A small underwater vehicle needs 7,200 left-handed propellers a year; right-handed ones on its other thrusters balance the torque. Each turns at 4,200 rpm with 0.45 N m, should give about 60 N, and runs equally often in both directions, in water that carries sand and weed. It mounts on a motor bell, whose front face is the datum. The bell is 32 mm across and reaches 22 mm back. On its face are a 9 mm boss, 4.4 mm high, two M3 threads at 9.5 mm radius and, at right angles to them, two 4 mm holes at the same radius through which cooling water must pass. The duct is 73 mm across at its narrowest. Fixed hubs of 36 mm diameter end 23.6 mm behind the datum and begin again 3.4 mm ahead of it. The one ahead is hollow and open toward the bell, 31.6 mm across inside, so the boss and the screw heads may reach into it.

Running both ways rules out a normal aerofoil. The blade sections are symmetrical lenses with the same 0.8 mm land on both edges, so neither direction is favoured.

Three blades reach 35.5 mm radius, which leaves 1 mm to the duct. Their pitch is 90 mm. They are about 3.9 mm thick at the hub, thin toward the tip, and meet the hub in a 1.5 mm fillet, because the bending is greatest there.

The hub is a cap over the bell, about 36 mm across to carry on the line of the fixed hubs, with a 1 mm gap at each end. Its 2.4 mm face takes two M3 screws, fits round the boss and repeats the two water holes.

Polycarbonate is tough enough for stray debris, and injection moulding gives the twisted blades without any later work.

The part in CadQuery (millimetres):

```python
"""Propeller B, the left-handed one. z runs forward along the shaft, and the datum, the bell's front face, lies at z = 10.6."""

import math
import cadquery as cq

CLEAR = {2: 2.4, 2.5: 2.9, 3: 3.4, 4: 4.5, 5: 5.5}
HUB_R = 18
MAGNET_RING = (29, 32)
BELL_Z, BELL_BOSS, PROP_SCREW_R = (6.1, 10.6, 15), 9, 9.5
FLOW_HOLE = 4
PROP_R, PROP_PITCH, PROP_HUB_Z, BLADES, BLADE_Z = 35.5, 90, (-12, 13), 3, -3  # about 6 kgf for 0.45 N m at 4200 rpm
BLADE_ROWS = (12, -5.5, 12, 6.4), (22, -5.5, 10, 3.9), (29, -5.5, 8.5, 2.5), (37, -5.5, 7, 1.5)  # radius, edges, thickness
BLADE_LAND, BLADE_FILLET = 0.8, 1.5  # a blade bears 8 MPa at the rated thrust, and 11 in its fillet


def half_section(outside):
    """Half the section of a round piece; outside is (radius, z), from one end to the other."""
    points = [(0, outside[0][1]), *outside, (0, outside[-1][1])]
    return cq.Workplane("XZ").polyline(points).close()


def blade_z(r, y):
    """The height of the blade's mean surface."""
    return BLADE_Z + y * PROP_PITCH / (2 * math.pi * max(r, HUB_R))


def blade():
    sections, land = [], BLADE_LAND / 2
    for r, y0, y1, thick in BLADE_ROWS:
        z0, z1, belly = blade_z(r, y0), blade_z(r, y1), thick / 2
        y_mid, z_mid = (y0 + y1) / 2, (z0 + z1) / 2
        sections.append(
            cq.Workplane("YZ", origin=(r, 0, 0))
            .moveTo(y0, z0 + land)
            .threePointArc((y_mid, z_mid + belly), (y1, z1 + land))
            .lineTo(y1, z1 - land)
            .threePointArc((y_mid, z_mid - belly), (y0, z0 - land))
            .close()
            .val()
        )
    return cq.Workplane(obj=cq.Solid.makeLoft(sections))


def at_hub(edge):
    """Whether an edge is a blade's root, on the hub."""
    ends = edge.startPoint(), edge.endPoint()
    return edge.geomType() == "BSPLINE" and all(math.hypot(p.x, p.y) < HUB_R + 1 for p in ends)


FLOW_HOLES = (PROP_SCREW_R, 0), (-PROP_SCREW_R, 0)


def make_propeller_a():
    (low, top), bore = PROP_HUB_Z, MAGNET_RING[1] / 2 + 0.15
    propeller = (
        half_section([(HUB_R, low), (HUB_R + 0.3, BLADE_Z), (HUB_R - 0.1, top)])
        .revolve(360, (0, 0), (0, 1))
        .rotate((0, 0, 0), (0, 0, 1), 180 / BLADES)
    )
    for i in range(BLADES):
        propeller = propeller.union(blade().rotate((0, 0, 0), (0, 0, 1), i * 360 / BLADES))
    propeller = propeller.edges().filter(at_hub).fillet(BLADE_FILLET)
    propeller = propeller.intersect(cq.Workplane("XY").circle(PROP_R).extrude(top, both=True))
    propeller = propeller.cut(half_section([(bore + 0.35, low), (bore, BELL_Z[1])]).revolve(360, (0, 0), (0, 1)))
    return (
        propeller.faces(">Z").workplane(origin=(0, 0, top))
        .hole(BELL_BOSS + 0.1, top)
        .pushPoints([(0, PROP_SCREW_R), (0, -PROP_SCREW_R)])
        .hole(CLEAR[3], top)
        .pushPoints(FLOW_HOLES)
        .hole(FLOW_HOLE, top)
    )


result = make_propeller_a().mirror("XZ")
```
